In a planetary reducer, this piece carries the front ends of three planet pins and turns the customer's pinion. Heights start where a separate rear plate bolts against it. The planets, 14.9 mm across and 9.5 mm wide, sit at 9.7 mm radius with a 0.3 mm washer on each side and 0.1 mm of float; their pins end in 4.2 mm stubs. Between them runs a sun gear, 6 mm across, that reaches up to 10.1 mm. The plate has three M2.5 threads on a 24.6 mm circle, midway between the pins, and a 2 mm dowel 14 degrees from each, one on the other side, on a 27 mm circle. A 15 × 32 × 8 mm bearing starts at 12.5 mm. The shaft ends at 47.2 mm and takes a 14 mm hub with a 5 mm key to DIN 6885 and an M4 end screw. Everything turns inside a gear 32.9 mm across its tips, which ends at 10.2 mm, and from there inside the bearing's 32 mm seat. Loads are 588 N sideways at 35 mm, 294 N of thrust and 30 N·m at the peak; 20,000 a year.

The torque passes from three pins into one shaft, so I make cheek, bridges and shaft in one piece and avoid a joint there. A 31 mm bar of this length weighs 280 g, mostly chips, so it is forged in 42CrMo4, tempered to 30 HRC, then turned, milled and ground.

Three windows 15.8 mm wide clear the planets by 0.45 mm at the sides and leave three bridges that reach back to the plate. They are 10.2 mm high: planet, two washers and float. The cheek is 2 mm thick.

The side load bends the cheek at every turn, so the bridges have 0.8 mm radii at their roots, and the grinding relief at the journal is fully rounded at 0.5 mm.

The pin holes pass the 15 mm journal by 0.1 mm, so they can be reamed from the shaft's side, through this piece and on into its plate. Screw heads sink into 3.1 mm counterbores. The keyway is 3 mm deep and open at the tip.

CAD program (build123d, mm):

```python
"""Output shaft."""

from math import cos, radians, sin, tan
from build123d import *

SEAT_FIT = 0.01  # m5 journals and H7 housings lie this far over size
PRESS = 0.02  # interference of pins and key
EDGE = 0.2
LEAD_IN = 0.3
RELIEF_DEPTH = 0.2
RUNNING_GAP = 0.5  # between faces that turn past each other
SHOULDER_HEIGHT = 0.3  # keeps the carrier's cheeks off the outer rings
REAM_STOCK, REAM_SHORT = 0.1, 0.5  # a reamed hole is drilled so much smaller and deeper
PAIR_STOCK = 0.2  # left in the holes that are reamed through shaft and carrier plate together
DRILL_POINT = 118
PITCH = {2.5: 0.45, 4: 0.7}  # ISO 261 coarse threads
FRONT_BORE, FRONT_OUTSIDE, FRONT_WIDTH = FRONT_BEARING = 15, 32, 8  # 16002, sealed
REAR_BORE, REAR_OUTSIDE, REAR_WIDTH = REAR_BEARING = 20, 32, 7  # 6804
PLANETS = 3
PLANET_ORBIT = 9.7  # the sun's mesh works at 24.4 degrees and the ring's at 18.3
PLANET_ANGLES = [360 * k / PLANETS for k in range(PLANETS)]
PLANET_WIDTH, PLANET_FLOAT = 9.5, 0.1
STUB_D = 4.2
WASHER_THICK = 0.3
ADAPTER_LENGTH, RING_LENGTH, COVER_LENGTH = 29, 14.5, 13.5
COVER_Z = ADAPTER_LENGTH + RING_LENGTH
FACE_Z = COVER_Z + COVER_LENGTH
SCREW_HOLE = 2.7
CARRIER_Z = 25
CARRIER_D = 31
PLATE_THICK = 3
CARRIER_SCREW_CIRCLE = 24.6
CARRIER_DOWEL_D = 2
CARRIER_DOWEL_CIRCLE = 27
CARRIER_DOWEL_ASIDE, CARRIER_DOWEL_SIDES = 14, (-1, -1, 1)  # degrees from the screws; the odd one lets the plate on only as it was reamed
CARRIER_SOCKET_D, CARRIER_SOCKET_DEPTH = CARRIER_DOWEL_D, 3.2  # reamed to size, which the m6 dowel exceeds
REAR_CHEEK = REAR_WIDTH + SHOULDER_HEIGHT
PLATE_TOP = REAR_CHEEK + PLATE_THICK
SHAFT_D, SHAFT_PROUD = 14 - SEAT_FIT / 2, 25.5  # h6
END_THREAD, END_COUNTERSINK = 4, 4.7
END_THREAD_DEPTH = 10
KEY_SIZE = 5
KEYWAY_WIDTH, KEYWAY_DEPTH, KEYWAY_LENGTH = KEY_SIZE - PRESS, 3, 21  # DIN 6885, P9
CHEEK_THICK, FRONT_SHOULDER_D = 2, 19
WINDOW_WIDTH, BRIDGE_BORE, SUN_ROOM_D = 15.8, 14, 8
BRIDGE_RADIUS, RELIEF_RADIUS = 0.8, 0.5  # round the roots of the bridges and of the journal, which the side load bends at every turn
COUNTERBORE_D, COUNTERBORE_DEPTH = 4.8, 3.1
SHAFT_Z = CARRIER_Z + PLATE_TOP
WINDOW_HEIGHT = PLANET_WIDTH + PLANET_FLOAT + 2 * WASHER_THICK
FRONT_CHEEK = WINDOW_HEIGHT + CHEEK_THICK
FRONT_SHOULDER = FRONT_CHEEK + SHOULDER_HEIGHT
SHAFT_ROOT = FRONT_SHOULDER + FRONT_WIDTH + RUNNING_GAP
SHAFT_LENGTH = FACE_Z + SHAFT_PROUD - SHAFT_Z
SHAFT_BRIDGES = [(CARRIER_D, 0, EDGE)]
SHAFT_FRONT = [
    (CARRIER_D, FRONT_CHEEK, LEAD_IN), (FRONT_SHOULDER_D, FRONT_CHEEK), (FRONT_SHOULDER_D, FRONT_SHOULDER),
    (FRONT_BORE + SEAT_FIT, FRONT_SHOULDER, LEAD_IN), (FRONT_BORE + SEAT_FIT, FRONT_SHOULDER + FRONT_WIDTH - LEAD_IN),
    (SHAFT_D, SHAFT_ROOT), (SHAFT_D, SHAFT_LENGTH, LEAD_IN)]
SHAFT_INSIDE = [
    (BRIDGE_BORE, 0), (BRIDGE_BORE, WINDOW_HEIGHT), (SUN_ROOM_D, WINDOW_HEIGHT), (SUN_ROOM_D, WINDOW_HEIGHT + RUNNING_GAP),
    (0, WINDOW_HEIGHT + RUNNING_GAP), (0, SHAFT_LENGTH)]


def polar(radius, angle):
    return radius * cos(radians(angle)), radius * sin(radians(angle))


def hole_circle(diameter, count, start=0):
    return [polar(diameter / 2, start + 360 * k / count) for k in range(count)]


PIN_PLACES = hole_circle(2 * PLANET_ORBIT, PLANETS)
CARRIER_SCREW_PLACES = hole_circle(CARRIER_SCREW_CIRCLE, PLANETS, 180 / PLANETS)
CARRIER_DOWEL_PLACES = [polar(CARRIER_DOWEL_CIRCLE / 2, angle + 180 / PLANETS + side * CARRIER_DOWEL_ASIDE)
                        for angle, side in zip(PLANET_ANGLES, CARRIER_DOWEL_SIDES)]


def chamfered(corners):
    """The (radius, height) points of a turned outline, with its chamfers cut."""
    at = [Vector(corner[0] / 2, corner[1]) for corner in corners]
    points = []
    for k, corner in enumerate(corners):
        beside = (at[k - 1], at[(k + 1) % len(at)])
        points += [at[k] + (other - at[k]).normalized() * corner[2] for other in beside] if len(corner) > 2 else [at[k]]
    return [(point.X, point.Y) for point in points]


def half_section(outside, inside=None):
    """The sketch that is revolved about Z: what lies between two turned outlines, or between one and the axis."""
    inside = inside or [(0, outside[0][1]), (0, outside[-1][1])]
    with BuildSketch(Plane.XZ) as section:
        with BuildLine():
            Polyline(chamfered(outside + inside[::-1]), close=True)
        make_face()
    return section.sketch


def point_length(diameter):
    return diameter / 2 / tan(radians(DRILL_POINT / 2))


def tap_drill(size, depth):
    """Diameter and full depth of the hole under a blind thread."""
    return size - PITCH[size], depth + 3 * PITCH[size]


def blind_hole(diameter, depth):
    """A drilled hole with its point, from z = 0 down."""
    with BuildPart() as hole:
        revolve(half_section([(diameter, -depth), (diameter, 0)], [(0, -depth - point_length(diameter)), (0, 0)]), Axis.Z)
    return hole.part


def tapped_hole(size, depth, countersink=None):
    """A countersunk blind thread over its tap drill, from z = 0 down."""
    mouth = countersink or size + EDGE
    with BuildPart() as hole:
        add(blind_hole(*tap_drill(size, depth)))
        revolve(half_section([(size, -depth), (size, (size - mouth) / 2), (mouth, 0)]), Axis.Z)
    return hole.part


def countersunk_bore(diameter, depth):
    """A plain bore with its mouth broken, from z = 0 down."""
    with BuildPart() as hole:
        revolve(half_section([(diameter, -depth), (diameter, -EDGE / 2), (diameter + EDGE, 0)]), Axis.Z)
    return hole.part


def dowel_socket(diameter, depth, stock=REAM_STOCK):
    """A blind reamed hole over its pilot, from z = 0 down."""
    with BuildPart() as hole:
        add(blind_hole(diameter - stock, depth + REAM_SHORT))
        add(countersunk_bore(diameter, depth))
    return hole.part


with BuildPart() as window:
    with BuildSketch():
        SlotCenterToCenter(WINDOW_WIDTH, WINDOW_WIDTH)
    extrude(amount=WINDOW_HEIGHT)
    fillet(window.faces().sort_by(Axis.Z)[-1].edges(), BRIDGE_RADIUS)
with BuildPart() as shaft:
    revolve(half_section(SHAFT_BRIDGES + SHAFT_FRONT, SHAFT_INSIDE), Axis.Z)
    fillet(shaft.faces().filter_by(Plane.XY).sort_by(Axis.Z)[1].outer_wire().edges(), BRIDGE_RADIUS)
    # The journal's grinding relief, fully rounded
    with BuildSketch(Plane.XZ):
        with Locations((FRONT_BORE / 2 - RELIEF_DEPTH, FRONT_SHOULDER)):
            SlotOverall(CARRIER_D / 2, 2 * RELIEF_RADIUS, align=(Align.MIN, Align.MIN))
    revolve(axis=Axis.Z, mode=Mode.SUBTRACT)
    # A window for each planet, open to the rear; three bridges stay between them
    with PolarLocations(PLANET_ORBIT + WINDOW_WIDTH / 2, PLANETS):
        add(window.part, mode=Mode.SUBTRACT)
    with Locations([(x, y, WINDOW_HEIGHT) for x, y in PIN_PLACES]):
        add(countersunk_bore(STUB_D - PRESS, FRONT_SHOULDER + RELIEF_RADIUS - WINDOW_HEIGHT), rotation=(180, 0, 0), mode=Mode.SUBTRACT)
    # The carrier plate's screws and dowels
    with Locations([(x, y, FRONT_CHEEK) for x, y in CARRIER_SCREW_PLACES]):
        CounterBoreHole(SCREW_HOLE / 2, COUNTERBORE_D / 2, COUNTERBORE_DEPTH)
    with Locations(CARRIER_DOWEL_PLACES):
        add(dowel_socket(CARRIER_SOCKET_D, CARRIER_SOCKET_DEPTH, PAIR_STOCK), rotation=(180, 0, 0), mode=Mode.SUBTRACT)
    # Keyway, open at the tip, and the thread for an end screw
    with BuildSketch(Plane.YZ.offset(SHAFT_D / 2 - KEYWAY_DEPTH)):
        with Locations((0, SHAFT_LENGTH)):
            SlotOverall(2 * KEYWAY_LENGTH, KEYWAY_WIDTH, rotation=90)
    extrude(amount=KEY_SIZE, mode=Mode.SUBTRACT)
    with Locations((0, 0, SHAFT_LENGTH)):
        add(tapped_hole(END_THREAD, END_THREAD_DEPTH, END_COUNTERSINK), mode=Mode.SUBTRACT)

result = shaft.part
```
